Wanted: the hinge pin of a plier-type tool with two sheet-steel handles.

- The outer handle's cheeks are 2 mm thick and 21 mm over their outsides, with 5.7 mm holes.
- The inner handle's cheeks are 2.5 mm thick and 16.2 mm over their outsides, also with 5.7 mm holes. It swings about 36 degrees and must stay free.
- The load across the pin is 9.65 kN: 9 kN of pull plus 650 N of hand force.
- Under load the outer cheeks tend to spread, and the pin must hold them together.
- Nothing may stand more than 3 mm proud on either side, and nothing sharp may face the hand.
- The joint is greased at assembly, never opened again, and must last 20,000 squeezes in damp and dust.
- 50,000 a year, assembled by hand with simple bench tools.

Tying the cheeks without pinching the inner handle decides the shape. The 5.5 mm body is 21 mm long, the width over the cheeks, and ends in a shoulder. A 4.2 mm tail carries on through a standard M4 washer and is riveted over it. The rivet closes on the shoulder, so its force does not squeeze the cheeks. A circlip would need a groove and would stand loose.

In double shear the pin sees 9650 / (2 × 23.8) = 203 MPa. Bending asks more of it: on each side the middles of the outer and inner cheeks lie 2.65 mm apart, which gives 4825 × 2.65 / 16.3, or about 780 MPa, at the pin's surface. Soft steel would yield; a hardened case carries it. The pin is cold headed from 16MnCr5 wire and case-hardened for this and for wear, with the tail left soft so that it can be riveted, then zinc plated.

The head is a 10 mm dome, 2.2 mm high, with a 0.3 mm fillet beneath. The pin has only 0.1 mm of play all round, so on a sharp-edged hole the fillet would hold the head about 0.08 mm off the cheek, or more with the pin to one side. The outer handle's designer is therefore asked for a 0.3 mm chamfer at 45° on the hole under the head. It clears the fillet even with the pin hard against one side of the hole, so the head seats flat. On the far side the washer and the rounded rivet together stand 2.3 mm proud.

The part in FreeCAD (millimetres):

```python
"""Pivot pin."""

import FreeCAD as App
import Part
from FreeCAD import Vector

EDGE = 0.5
BREAK = 0.3  # the outer handle's hole needs a chamfer of this size under the head
BODY_W = 21
PIN_HEAD_D, PIN_HEAD_H = 10, 2.2
PIN_D, SHANK_D, RIVET_D, RIVET_H = 5.5, 4.2, 6.3, 1.5
WASHER_T = 0.8

DOME_RISE = PIN_HEAD_H - EDGE
DOME_R = ((PIN_HEAD_D / 2) ** 2 + DOME_RISE**2) / (2 * DOME_RISE)

dome = Part.makeSphere(DOME_R)
dome.translate(Vector(0, 0, PIN_HEAD_H - DOME_R))
head = Part.makeCylinder(PIN_HEAD_D / 2, 2 * PIN_HEAD_H).common(dome)

down = Vector(0, 0, -1)
pin = head.fuse(Part.makeCylinder(PIN_D / 2, BODY_W, Vector(0, 0, 0), down))
pin = pin.removeSplitter()

# Where a shank meets its head, at z = 0.
neck = [
    e
    for e in pin.Edges
    if not e.Degenerated
    and isinstance(e.Curve, Part.Circle)
    and abs(e.Curve.Radius - PIN_D / 2) < 1e-6
    and abs(e.Curve.Center.z) < 1e-6
]
pin = pin.makeFillet(BREAK, neck)

shank = Part.makeCylinder(SHANK_D / 2, BODY_W + WASHER_T, Vector(0, 0, 0), down)
rivet = Part.makeCylinder(
    RIVET_D / 2, RIVET_H, Vector(0, 0, -BODY_W - WASHER_T - RIVET_H)
)
rim = min(rivet.Edges, key=lambda e: e.CenterOfMass.z)
rivet = rivet.makeFillet(RIVET_H / 2, [rim])

result = pin.multiFuse([shank, rivet]).removeSplitter()
Part.show(result)
```
